The base plate carries a bench-top robot's frame and parts feeder, and the user screws small fixtures to its front with M3 and M4 screws; 200 are needed a year. From a datum on its upper face under the robot's axis, x right and y rear, two posts 20 mm thick stand at x = ±120 from y = 181 to 262, each with M6 threads in its foot at y = 191 and 254, 5 mm dowels at 204 and 222, and an M6 screw that comes down at 238 and enters 11 mm, while the feeder's M5 screws stand at (±110, 52.5) and (±110, 152.5). The posts bring about 30 N m of forward tilt, parts are placed as far forward as y = −90, and below come four rubber feet, 32 mm across with M6 × 10 studs, and a bench that takes four M8 bolts.

The plate must be flat, stiff and full of accurate holes, so it is milled from 6061 plate, 260 × 367 mm. It ends 15 mm in front of the last placing line.

The deepest blind hole settles the 18 mm thickness. The M6 thread for the screw from above is 13 mm deep with 3 mm of drill run-out, which leaves 2 mm of floor. The other post screws come from below with their heads sunk 6.5 mm, so 11.5 mm of plate is clamped. Each post's 15 N m, over 73 mm from its front edge to the rear screw, pulls about 205 N, which is light for an M6.

The M8 bench bolts are sunk from above, so nothing stands in the way of fixtures. Feet sit well apart, at x = ±100 in front and ±85 behind, in blind threads. The front corners have a 30 mm radius, since hands work there.

The model, in build123d:

```python
"""Base plate. z = 0 is its underside; the brief's datum, on the upper face, is at z = 18."""

from build123d import *

PITCH = {2: 0.4, 2.5: 0.45, 3: 0.5, 4: 0.7, 5: 0.8, 6: 1, 8: 1.25}  # ISO metric coarse
TAP_DRILL = {2: 1.6, 2.5: 2.05, 3: 2.5, 4: 3.3, 5: 4.2, 6: 5, 8: 6.8}
CLEAR = {2: 2.4, 2.5: 2.9, 3: 3.4, 4: 4.5, 5: 5.5, 6: 6.6, 8: 9}
COUNTERBORE = {2: (4.3, 2.2), 2.5: (5, 2.7), 3: (6, 3.2), 5: (9.5, 5.5), 6: (11, 6.5), 8: (14, 8.5)}  # diameter, depth, for ISO 4762
RUN_OUT = 3  # pitches of tap drill under a blind thread
DOWEL = 5
DOWEL_DEPTH = 9
SIDES = (1, -1)
HIGH = (Align.CENTER, Align.CENTER, Align.MAX)


def pairs(x, *ys):
    return [(side * x, y) for y in ys for side in SIDES]


WIDTH, REAR = 260, 262
BASE_T, BASE_FRONT, BASE_CORNER, BASE_REAR_CORNER = 18, -105, 30, 1
FEET = pairs(100, -75) + pairs(85, 232)
BENCH_HOLES = pairs(115, -45) + pairs(50, 240)
FIXTURE_M4, FIXTURE_M3 = pairs(82, -41, -91), pairs(33, -22, 27)
POST_T = 20
POST_X = (WIDTH - POST_T) / 2
POST_FOOT_SCREWS, POST_WINDOW_SCREW, POST_FOOT_DOWELS = (191, 254), 238, (204, 222)
FEEDER_Y = 102.5
FEEDER_SCREWS = pairs(110, -50, 50)
DEPTH = {"foot": 11, "fixture": 8, "feeder": 10, "post": 13, "window": 13, "hub": 15, "reducer": 8, "home": 6, "keeper": 6, "box": 7, "chassis": 9, "cover": 7, "camera": 12, "pin": 5.8, "tip": 5.5}


def drilled(d, depth):
    """A hole that goes only inward from each current location."""
    Cylinder(d / 2, depth, align=HIGH, mode=Mode.SUBTRACT)


def blind_thread(d, depth):
    drilled(d, depth)
    drilled(TAP_DRILL[d], depth + RUN_OUT * PITCH[d])


def sunk(d, through):
    """A clearance hole with a counterbore for a cap screw."""
    drilled(CLEAR[d], through)
    drilled(*COUNTERBORE[d])


def on(z, points):
    return Locations(*[(x, y, z) for x, y in points])


def under(z, points):
    return Locations(*[Location((x, y, z), (180, 0, 0)) for x, y in points])


def base_outline():
    with BuildSketch() as plan:
        with Locations((0, (BASE_FRONT + REAR) / 2)):
            Rectangle(WIDTH, REAR - BASE_FRONT)
        fillet(plan.vertices().group_by(Axis.Y)[0], BASE_CORNER)
        fillet(plan.vertices().group_by(Axis.Y)[-1], BASE_REAR_CORNER)
    return plan.sketch


outline = base_outline()
with BuildPart() as plate:
    extrude(outline, BASE_T)
    with on(BASE_T, BENCH_HOLES):
        sunk(8, BASE_T)
    with on(BASE_T, FIXTURE_M4):
        blind_thread(4, DEPTH["fixture"])
    with on(BASE_T, FIXTURE_M3):
        blind_thread(3, DEPTH["fixture"])
    with on(BASE_T, [(x, FEEDER_Y + y) for x, y in FEEDER_SCREWS]):
        blind_thread(5, DEPTH["feeder"])
    with on(BASE_T, pairs(POST_X, POST_WINDOW_SCREW)):
        blind_thread(6, DEPTH["window"])
    with on(BASE_T, pairs(POST_X, *POST_FOOT_DOWELS)):
        drilled(DOWEL, DOWEL_DEPTH)
    with under(0, pairs(POST_X, *POST_FOOT_SCREWS)):
        sunk(6, BASE_T)
    with under(0, FEET):
        blind_thread(6, DEPTH["foot"])

result = plate.part
```
